Middle gear of a three-stage wheel drive, two in each robot cleaner, 200,000 a year. It turns freely on a fixed 3 mm steel pin.

It is driven by a 12-tooth pinion at 20.8 mm centre distance, and drives a 48-tooth wheel at 24 mm. Both neighbours are PA6, module 0.8, 20° pressure angle; the pinion's profile is shifted out by 0.35 module, the wheel's in by 0.35. Measured along the pin from the inner thrust face, the driving pinion spans −0.1 to 5.4 mm, the driven wheel 5.9 to 10.7 mm, and the outer thrust face is at 10.9 mm.

At stall the output wheel passes 1.0 N m, so this gear gives it 0.28 N m; normal running is under a third of that, at 360 rpm. The case is greased once and never opened.

The centre distances settle the teeth: 2 × 20.8 / 0.8 − 12 = 40 for the wheel, and 2 × 24 / 0.8 − 48 = 12 for the pinion. I mould both as one piece, so no joint has to carry the torque. Acetal runs well on steel and against PA6 neighbours.

Twelve teeth would be undercut at standard proportions. A shift of 0.35 module avoids that and thickens the roots; the 40-tooth wheel is shifted in by as much, so the centre distances hold. At stall the pinion's teeth carry 0.28 / 0.0048 = 58 N. With 4.8 mm in mesh and a form factor of 0.3, that is 50 MPa, bearable for a short stall if the roots are rounded, and about 15 MPa in normal running. Sharp corners where the pinion's flanks meet the root would multiply the stress and could crack the acetal under repeated stalls, so these corners have a radius of 0.2 mm. It reaches 0.18 mm up the flank, within the 0.2 mm of tip clearance, so the 48-tooth wheel doesn't touch it.

The wheel is 5 mm wide and the pinion 5.5 mm, which leaves 0.4 mm of end play. A 2 mm web and a thin rim keep the wall even, so the wheel stays round as it cools. The bore is 3.15 mm.

The part in CadQuery (millimetres):

```python
"""Second gear."""

from math import acos, cos, degrees, hypot, pi, radians, sin, tan
import cadquery as cq

WALL = 2
LEAD_IN = 0.3
COARSE = 0.8
SHIFT = 0.35
BACKLASH = 0.2
ROOT_ROUND = 0.2  # stays within the tip clearance
PRESSURE = 20
FACE = 5
PINION_FACE = 5.5
PIN_D = 3
PINION = 12
SECOND = 40


def slope(angle):
    return tan(radians(angle))


def polar(r, angle):
    return r * cos(radians(angle)), r * sin(radians(angle))


def turned(*profile):
    """A profile of (radius, z) turned about the Z axis."""
    return cq.Workplane("XZ").polyline(profile).close().revolve(360, (0, 0), (0, 1))


def teeth(module, count, pinion, width):
    """An involute gear. A pinion is shifted out and has a tooth toward +x; a wheel is shifted in and has a gap toward -x."""
    shift = SHIFT if pinion else -SHIFT
    base, root, tip = count / 2 * cos(radians(PRESSURE)), count / 2 - 1.25 + shift, count / 2 + 1 + shift
    thick = pi / 2 + 2 * shift * slope(PRESSURE) - BACKLASH / 2
    pitch = 360 / count
    start = 0 if pinion else 180 + pitch / 2

    def involute(a):
        return tan(a) - a

    def half(r):
        return degrees(thick / count + involute(radians(PRESSURE)) - involute(acos(min(base / r, 1))))

    def point(k, r, s):
        return polar(module * r, start + k * pitch + s * half(r))

    outline = cq.Workplane("XY").moveTo(*point(0, root, -1))
    for k in range(count):
        outline = (
            outline.lineTo(*point(k, base, -1))
            .threePointArc(point(k, (base + tip) / 2, -1), point(k, tip, -1))
            .lineTo(*point(k, tip, 1))
            .threePointArc(point(k, (base + tip) / 2, 1), point(k, base, 1))
            .lineTo(*point(k, root, 1))
            .lineTo(*point(k + 1, root, -1))
        )
    gear = outline.close().extrude(width)
    if pinion:  # round the corners where the flanks meet the root
        gear = (
            gear.edges("|Z")
            .filter(lambda e: hypot(e.Center().x, e.Center().y) < module * (root + 0.1))
            .fillet(ROOT_ROUND)
        )
    return gear


def spur_wheel(module, count, width, hub_d):
    """Toothed rim, web and hub; the web lies at the top."""
    rim = module * (count / 2 - 1.25 - SHIFT) - 1.6
    pocket = turned((hub_d / 2 - 0.1, 0), (rim + 0.1, 0), (rim, width - WALL), (hub_d / 2, width - WALL))
    return teeth(module, count, False, width).cut(pocket)


height = FACE + PINION_FACE
bore_r = (PIN_D + 0.15) / 2

wheel = spur_wheel(COARSE, SECOND, FACE, PIN_D + 2 * WALL)
pinion = teeth(COARSE, PINION, True, PINION_FACE).translate((0, 0, FACE))

# Hole with a lead-in at its mouth
bore = turned((0, 0), (bore_r + LEAD_IN, 0), (bore_r, LEAD_IN), (bore_r, height), (0, height))

result = wheel.union(pinion).cut(bore)
```
